This is the bench on which a small steel weightlifter lies. Measure back from the front face of the post that carries its hip end; the centre line is zero sideways.

- Post: flat top from 4 to 21 mm, 22 mm wide.
- Strut: a 6 mm rod meets the underside at 65 mm, with an oval end 8.5 mm long.
- Torso: an 11 mm shaft lies along the centre line, at full diameter from 15 to 79 mm.
- Arms: at 59 mm, two 8 mm studs stand on the bench, touching it 10.7 mm off centre. They need room for a joint outside that.
- Thighs: up to 19 mm back, two studs fill the space from 7.4 mm off centre outwards.
- Pelvis: a weld built up over the post, from 4 to 22 mm back, fuses bench, post, torso and thighs.

A push on the rack, which hangs on the strut, bends the bench lengthwise with up to 6 Nm, where it leaves the post. Hands touch its edges. 60 a year.

Laser-cut 3 mm S235 strip suits a flat part with a shaped outline. It is tumbled, and its corners are rounded to 1 mm for the hand.

The body is 60 mm long, from 19 to 79 mm, so it ends where the torso's full diameter ends. It widens from 25 mm at the hips to 28 mm at the head. At the arms it is 27 mm wide, which leaves 2.8 mm outside each arm's contact for weld.

The thighs block the full width over the post. A tongue 12 mm wide and 12 mm long runs on between them, with 1.4 mm to spare on each side. With the 2 mm of full width that reach the post, it gives a seat 14 mm long.

Beside the post, 6 Nm on 25 x 3²/6 = 37.5 mm³ gives 160 MPa, below the 235 MPa yield even without help from the torso. The tongue's root, 2 mm inside the post's edge, does need help: alone it has 12 x 3²/6 = 18 mm³ and would reach 333 MPa. There the pelvis weld fuses it to the torso, whose 11 mm shaft has π x 11³/32 = 131 mm³ and takes the 6 Nm at 46 MPa. The bench must not be loaded before that weld is made.

The part in FreeCAD (millimetres):

```python
"""Bench. y = 0 is the hip end of its full width, 19 mm behind the post's front face; z = 0 is its underside."""

import FreeCAD as App
import Part
from FreeCAD import Vector

CORNER_R = 1
BENCH_HIP_W = 25
BENCH_HEAD_W = 28
BENCH_L = 60
BENCH_T = 3
TONGUE_W, TONGUE_L = 12, 12  # the bench runs on over the post, between the thighs and under the pelvis

outline = [
    Vector(-TONGUE_W / 2, -TONGUE_L, 0),
    Vector(TONGUE_W / 2, -TONGUE_L, 0),
    Vector(TONGUE_W / 2, 0, 0),
    Vector(BENCH_HIP_W / 2, 0, 0),
    Vector(BENCH_HEAD_W / 2, BENCH_L, 0),
    Vector(-BENCH_HEAD_W / 2, BENCH_L, 0),
    Vector(-BENCH_HIP_W / 2, 0, 0),
    Vector(-TONGUE_W / 2, 0, 0),
]

bench = Part.Face(Part.makePolygon(outline + outline[:1])).extrude(Vector(0, 0, BENCH_T))
upright = [e for e in bench.Edges if e.BoundBox.ZLength > BENCH_T / 2]
bench = bench.makeFillet(CORNER_R, upright)

result = bench
Part.show(result)
```
